A plug-in relay needs a lever at one end that keeps it in its socket against a 40 N pull and, pushed outward by a thumb with 30 N at most, lifts that end about 4 mm against some 35 N of contact grip. Taking the pivot as datum, with x toward the relay and z up, the relay's underside is at z -2.6 and its ledge at z 16.4 begins at x 3.4; below the relay a trough 3.0 mm wide is free down to z -7.7 and as far as x 11.5. The bearings are 3.0 mm holes, one 1.3 deep and the other right through, in fixed walls 8.6 mm apart, the lever goes in from above, end walls at x 3.2 and -2.8 must stop it 23° out and 3° past upright respectively, and springy guides carry pads 12.5 mm apart at z 10.5 that it should push aside by 0.35 mm each. Yearly need: 300,000.

The bearing walls are fixed, so the lever has to give way as it goes in. Two legs, 1.3 mm thick and free up to z 11.2, bend inward until their 2.8 x 1.0 mm stubs snap into the holes. That strains them about 1.4%, which glass-filled nylon takes.

Between the legs a 2.6 mm stem runs down to a toe that reaches under the relay, 11.3 mm from the pivot. With the thumb about 24 mm up, the ratio is near 2:1, so 35 N of grip asks about 16 N. The stem is 5.4 mm deep at its top, where lifting gives about 35 x 16 / 12.6 = 44 MPa.

The hook closes 1.1 mm over the ledge. A chamfered tooth on each leg rides over the guide's pad and holds both end positions. The legs' edges are angled to meet the end walls flat. The lever is injection moulded, parted on its middle plane, with a slide from the back for the slots between legs and stem, and with the thick grip cored from both sides and ribbed for the thumb.

The part in build123d (millimetres):

```python
"""Lever, upright about its pivot. Here x points away from the relay, opposite to the brief's x."""

from math import cos, radians, sin, tan
from build123d import *

WIDTH = 15.6
WALL = 1.0
DRAFT = 0.5
RELAY_Z = 29.9
GUIDE_T = 1.0
GUIDE_Y = WIDTH / 2 - 0.15
FIT = 0.1
PIVOT_X, PIVOT_Z, OPEN, SHUT, SHOULDER_Z, TIP_Z = 59.7, 32.5, 23, -3, 12.8, 26.7
FINGER_RIBS = ((-0.4, 20.1), (0.5, 20.85), (1.35, 21.7), (2.05, 22.75))
LEVER_HOLES = ((-2.45, 18.5), (2.0, 21.5))
GRIP_W, ARM_W, LEG_T, TOE_W, TOE_DEPTH, HUB_R = 9.2, 8.4, 1.3, 2.6, 7.0, 2.8
FORK_Z, FORK_R = 11.2, 0.75  # stem and legs meet below the neck, where the arm has its full depth
STUB_D = 2.8
STUB_L = 1.0
WELL_X = 56.5
WELL_L = PIVOT_X + HUB_R - WELL_X
DETENT_H = 0.5
DETENT_BITE = 0.35
TOOTH_X, TOOTH_Z, TOOTH_L, TOOTH_H, TOOTH_POINT = -1.85, 10.5, 1.4, 2.4, 0.55
DETENT_Y = GUIDE_Y - GUIDE_T - DETENT_H
FROM_ABOVE = (Align.CENTER, Align.MAX)


def lean(height):
    return height * tan(radians(DRAFT))


def rounded_polygon(corners):
    """A face from corners (x, y, radius)."""
    with BuildSketch() as face:
        Polygon(*[corner[:2] for corner in corners], align=None)
        for x, y, radius in corners:
            if radius:
                fillet(face.vertices().sort_by_distance((x, y, 0))[0], radius)
    return face.sketch


def lever_slots():
    """They part the lever's two springy legs from its stem, and are drafted toward its back."""
    with BuildPart() as slots:
        with BuildSketch(Plane.YZ.offset(-HUB_R - WALL)):
            with Locations((TOE_W / 2, -TOE_DEPTH - WALL)):
                slot = Rectangle((ARM_W - TOE_W) / 2 - LEG_T, FORK_Z + TOE_DEPTH + WALL, align=Align.MIN)
            fillet(slot.vertices().group_by(Axis.Y)[-1], FORK_R)
            mirror(about=Plane.YZ)
        extrude(amount=3 * HUB_R, taper=-DRAFT)
    return slots.part


def stop(z, wall, angle):
    """A point of the face that meets this wall of the well when the lever leans so far."""
    return (wall - PIVOT_X - z * sin(radians(angle))) / cos(radians(angle)), z

toe = [(-2.1, RELAY_Z - PIVOT_Z, 0.5), (-12.1, -3.0, 0.5), (-7.2, -TOE_DEPTH, 1.0), (0, -TOE_DEPTH, 0)]  # its rounded tip stays short of the free trough's end
back = [(*stop(1 - TOE_DEPTH, WELL_X + WELL_L, SHUT), 0.5), (HUB_R, 1.0, 3.0), (2.4, 3.7, 0), (3.0, 4.6, 0.4),
        (2.7, SHOULDER_Z, 0), (3.65, TIP_Z, 0.55)]
grip = [(2.45, TIP_Z, 0.55), (2.0, 23.2, 3.0), (0.7, 21.2, 3.0), (-1.1, 19.9, 0), (-1.8, 20.0, 1.0)]
hook = [(-3.45, 19.4, 0.4), (-3.6, 16.6, 0.5), (-2.4, 16.6, 0.4), (-2.0, 17.7, 0.4), (-1.0, 18.0, 0.4)]  # reaches 1.1 over the ledge of a G2R-1-S relay
front = [(-1.0, 12.3, 0.3), (-2.65, 11.85, 0), (-HUB_R, -0.8, 1.5)]
with BuildPart() as lever:
    with BuildSketch(Plane.XZ):
        add(rounded_polygon(toe + back + grip + hook + front))
    extrude(amount=GRIP_W / 2, taper=DRAFT)
    with BuildSketch(Plane.XZ), Locations(*FINGER_RIBS):
        Circle(0.42)
    extrude(amount=GRIP_W / 2, taper=DRAFT)
    with BuildSketch(Plane.XZ.offset(ARM_W / 2)), Locations((0, SHOULDER_Z)):
        Rectangle(2 * TIP_Z, TIP_Z, align=FROM_ABOVE)
    extrude(amount=GRIP_W, mode=Mode.SUBTRACT)
    with BuildSketch(Plane.XZ.offset(TOE_W / 2)):
        Polygon((-TIP_Z, 0), (-TIP_Z, -TOE_DEPTH - 1), stop(-TOE_DEPTH - 1, WELL_X, OPEN), stop(0, WELL_X, OPEN), align=None)
    extrude(amount=GRIP_W, mode=Mode.SUBTRACT)
    with BuildSketch(Plane.XZ.offset(GRIP_W / 2)):  # cored from both sides
        SlotCenterPoint((1.2, 16.9), (1.25, 19.0), 1.7)
        with Locations(*LEVER_HOLES):
            Circle(0.55)
    extrude(amount=-3.0, mode=Mode.SUBTRACT)
    with BuildSketch(Plane.XZ.offset(ARM_W / 2)), Locations((0.8, 6.3)):
        Rectangle(2.2, 1.6)
    extrude(amount=-0.4, mode=Mode.SUBTRACT)

    with BuildSketch(Plane.XZ.offset(ARM_W / 2)):  # stub shaft
        Circle(STUB_D / 2)
    extrude(amount=STUB_L)
    chamfer(lever.faces().sort_by(Axis.Y)[0].edges(), FIT)
    point = DETENT_Y + lean(PIVOT_Z + TOOTH_Z - RELAY_Z) + DETENT_BITE
    with BuildSketch(Plane.XZ.offset(ARM_W / 2)), Locations((TOOTH_X, TOOTH_Z)):  # the detent's tooth
        Rectangle(TOOTH_L, TOOTH_H)
    extrude(amount=point - ARM_W / 2)
    chamfer(lever.faces().sort_by(Axis.Y)[0].edges(), TOOTH_POINT)
    mirror(about=Plane.XZ)
    add(lever_slots(), mode=Mode.SUBTRACT)

result = lever.part
```
